- The part is the single primary turn of the output transformer in a 60 MHz push-pull amplifier. It also feeds direct current to both drains through a centre tap.
- Datum: the axis of the ferrite core's round post, at the board's top face. The transistor is in front.
- Drain pads: in front, centred 7 mm either side of the axis. Supply pad: behind, on the centre line. All contact lies 20 to 25 mm from the axis.
- Core: post 15 mm in diameter, lower back 4 mm thick, outer limbs from 16.5 mm radius.
- A copper sleeve, 18 mm outside, stands round the post from 4 to 19 mm height, with a 4 mm slit in front. The turn must join it everywhere else.
- Secondary winding: its wire starts 8.5 mm above the board. Its two ends run backwards with 21 mm clear between them.
- Current: 32 A DC at the tap, half to each drain, plus the RF.
- 800 a year, without dedicated dies.

The turn must link two drains and a supply pad, pass between core and winding, and carry both DC and RF. I laser-cut it from 0.8 mm copper sheet and bend it, which needs no dies. Silver plating follows, because at 60 MHz the current runs in the outer 8 µm or so.

- **Section:** the ring round the eye is 5.95 mm wide on each side, so 16 / (5.95 × 0.8) = 3.4 A/mm². The 12 mm tap carries 32 / 9.6 = 3.3 A/mm².
- **Slit:** 4 mm separates the two 10 mm drain legs. Without it the drains would be shorted.
- **Eye:** 18.1 mm, which leaves 0.05 mm a side for solder round the sleeve.
- **Height:** the ring lies 5.7 to 6.5 mm above the board, 1.7 mm over the core's back and 2 mm under the winding.
- **Bends:** they start 17.8 mm from the axis. The ring ends at 15 mm, so the eye stays flat.
- **Tap width:** 12 mm leaves 4.5 mm to each end of the winding.

The part in OpenSCAD (millimetres):

```openscad
// Primary strap. The output transformer's single turn: a foot on each drain, and a centre tap that feeds them.

$fn = 96;
eps = 0.01;

STRAP_T = 0.8;
STRAP_Z = 6.5;
STRAP_REACH = 25;
STRAP_SLIT = 4;
SLEEVE = [16, 18, 15];  // bore, outside, length

function unit(v) = v / norm(v);
function left(v) = [-v.y, v.x];

// The arc round a square corner b between a and c, moved s to the left of the middle line.
function bend(a, b, c, r, s) =
    let (u = unit(b - a), v = unit(c - b), centre = b + r * (v - u))
    [for (q = [0 : 360 / $fn : 90])
        centre + (r - s * cross(u, v)) * (u * sin(q) - v * cos(q))];

// One face of the strip, s to the left of its middle line.
function face(p, r, s) =
    let (n = len(p) - 1)
    [
        p[0] + s * left(unit(p[1] - p[0])),
        for (i = [1 : n - 1]) each bend(p[i - 1], p[i], p[i + 1], r, s),
        p[n] + s * left(unit(p[n] - p[n - 1]))
    ];

// A strip bent along the corners of its middle line, half its width to each side of the YZ plane.
module folded(corners, width, t) {
    upper = face(corners, 1.5 * t, t / 2);
    lower = face(corners, 1.5 * t, -t / 2);
    rotate([90, 0, 90])
        linear_extrude(width, center = true)
            polygon(concat(upper, [for (i = [len(lower) - 1 : -1 : 0]) lower[i]]));
}

module outline() {
    difference() {
        union() {
            circle(15);
            translate([-12, -STRAP_REACH]) square([24, STRAP_REACH]);
            translate([-6, 0]) square([12, STRAP_REACH]);
        }
        circle(SLEEVE[1] / 2 + 0.05);
        translate([-STRAP_SLIT / 2, -STRAP_REACH - eps])
            square([STRAP_SLIT, STRAP_REACH + eps]);
    }
}

foot = STRAP_T / 2;
top = STRAP_Z - STRAP_T / 2;
knee = STRAP_REACH - 6;

intersection() {
    folded([
        [-STRAP_REACH, foot], [-knee, foot], [-knee, top],
        [knee, top], [knee, foot], [STRAP_REACH, foot]
    ], 32, STRAP_T);
    translate([0, 0, -1])
        linear_extrude(STRAP_Z + 2)
            outline();
}
```
